Two flush doors of a changing-room locker hinge beside this right-hand wall, which is 500 deep and reaches from height 100 to 1800. From its outer face and the front, their upright axis is 42 in and 8 deep; their edge lies 33 in, and its corner sweeps a radius of 11.3. From depth 20 back, the space behind the frame belongs to the hinges' swinging stops. Front rails end 28.2 in, at heights 100 to 165 and 1770 to 1800. A flat rail 2.5 thick, underside at height 965.75, enters from depth 2 to 42 and must be held sideways; it has a slot 27.6 to 30.1 in, open to the front and ending at depth 8. Back, top, floor and shelf flanges lap the inner face. Row bolts need 6 mm holes at depths 40 and 480, heights 200 and 1700, and at depths 80 and 440, heights 172 and 1640. Yearly need: 4,000, for damp rooms.

The hard part is the front edge, where the door's corner turns close to the frame. A web folded square at 30 mm would be 12 mm from the axis and leave 12 - 11.3 = 0.7 mm, which paint and folding errors could use up. I fold it 15 degrees past square. Its face is then 13.1 mm from the axis, and 1.8 mm remain.

The web ends about 16 mm deep, ahead of the swinging stops. A notch 3 mm high runs from about 7.6 mm deep to its rear edge. The flat rail's slot and this notch halve into each other, and that locates the rail sideways.

Wall and stile are one piece of 0.8 mm DC01, turret punched with its eight row holes, folded, spot welded to its neighbours and powder coated with them. At the rails' heights only a flat strip of the stile remains, so that the rail ends butt against it.

The part in OpenSCAD (millimetres):

```openscad
// Right side. x runs from the locker's middle, so the wall's outer face is at x = 305; y is the depth from the front, z the height.

$fn = 96;

WIDTH = 610;
DEPTH = 500;
HEIGHT = 1800;
PLINTH_H = 100;
FRAME = 30; // stiles, centre post and top rail
SILL = 65; // bottom rail
T = 0.8; // sheet
BEND_R = 1; // inside radius of the folds
RETURN = 16;
CROSS_T = 2.5;
NOTCH_Y = 8;
NOTCH_PLAY = 0.5;
JAMB_LEAN = 15; // the hinge jambs are folded past square, out of the way of the door's corner
ROW_HOLE_D = 6; // for bolting lockers together in a row
ROW_HOLES = [
    for (g = [[[40, 480], [200, 1700]], [[80, 440], [172, 1640]]], y = g[0], z = g[1]) [y, z]
];
GAP = 3;
DOOR_T = 16;
THRUST_H = 2;
COLLAR_H = 1;
DAMPER_H = 2;
MID = T / 2; // middle of the sheet
BEND = BEND_R + T; // outside radius of a fold
WALL_X = WIDTH / 2 - T;
SILL_Z = PLINTH_H + SILL;
HEAD_Z = HEIGHT - FRAME;
STILE_X = WIDTH / 2 - FRAME;
DOOR_H = (HEAD_Z - SILL_Z - CROSS_T - COLLAR_H) / 2 - THRUST_H - GAP;
SHELF_Z = SILL_Z + THRUST_H + DOOR_H + GAP;
LIP_Y = DOOR_T + DAMPER_H;

STEP = 360 / $fn; // angle between the points of an arc
EPS = 0.01;

// The corner and the end of a hinge jamb's web, along the middle of the sheet.
function jamb(edge_x) =
    let (corner = edge_x + BEND - (BEND_R + MID) * tan(45 + JAMB_LEAN / 2))
    [[corner, MID], [corner + (RETURN - MID) * tan(JAMB_LEAN), RETURN]];

// A point on the jamb's fold, at radius r and turned by angle from the front.
function on_bend(r, angle) = [STILE_X + BEND - r * sin(angle), BEND - r * cos(angle)];

// A point on the fold between wall and front web.
function on_corner(r, angle) = [WALL_X - BEND_R + r * sin(angle), BEND - r * cos(angle)];

module jamb_notch(jamb_x) {
    corner = jamb(jamb_x)[0];
    translate([corner[0], corner[1], SHELF_Z])
        rotate([0, 0, -JAMB_LEAN])
            translate([-T, NOTCH_Y - NOTCH_PLAY, 0])
                cube([2 * T, LIP_Y, CROSS_T + NOTCH_PLAY]);
}

// wall and front web, full height
module wall() {
    translate([0, 0, PLINTH_H])
        linear_extrude(height = HEIGHT - PLINTH_H)
            polygon(concat(
                [[WALL_X + T, DEPTH]],
                [for (a = [90:-STEP:0]) on_corner(BEND, a)],
                [[STILE_X + BEND, 0], [STILE_X + BEND, T]],
                [for (a = [0:STEP:90]) on_corner(BEND_R, a)],
                [[WALL_X, DEPTH]]
            ));
}

// hinge jamb, between the rails
module stile() {
    turn = 90 + JAMB_LEAN;
    end = jamb(STILE_X)[1];
    d = [MID * cos(JAMB_LEAN), -MID * sin(JAMB_LEAN)];
    translate([0, 0, SILL_Z])
        linear_extrude(height = HEAD_Z - SILL_Z)
            polygon(concat(
                [for (a = [0:STEP:turn]) on_bend(BEND, a)],
                [end - d, end + d],
                [for (a = [turn:-STEP:0]) on_bend(BEND_R, a)],
                // runs into the front web
                [[STILE_X + BEND + EPS, T], [STILE_X + BEND + EPS, 0]]
            ));
}

module row_holes() {
    for (p = ROW_HOLES)
        translate([WALL_X - EPS, p[0], p[1]])
            rotate([0, 90, 0])
                cylinder(d = ROW_HOLE_D, h = T + 2 * EPS);
}

difference() {
    union() {
        wall();
        stile();
    }
    row_holes();
    jamb_notch(STILE_X);
}
```
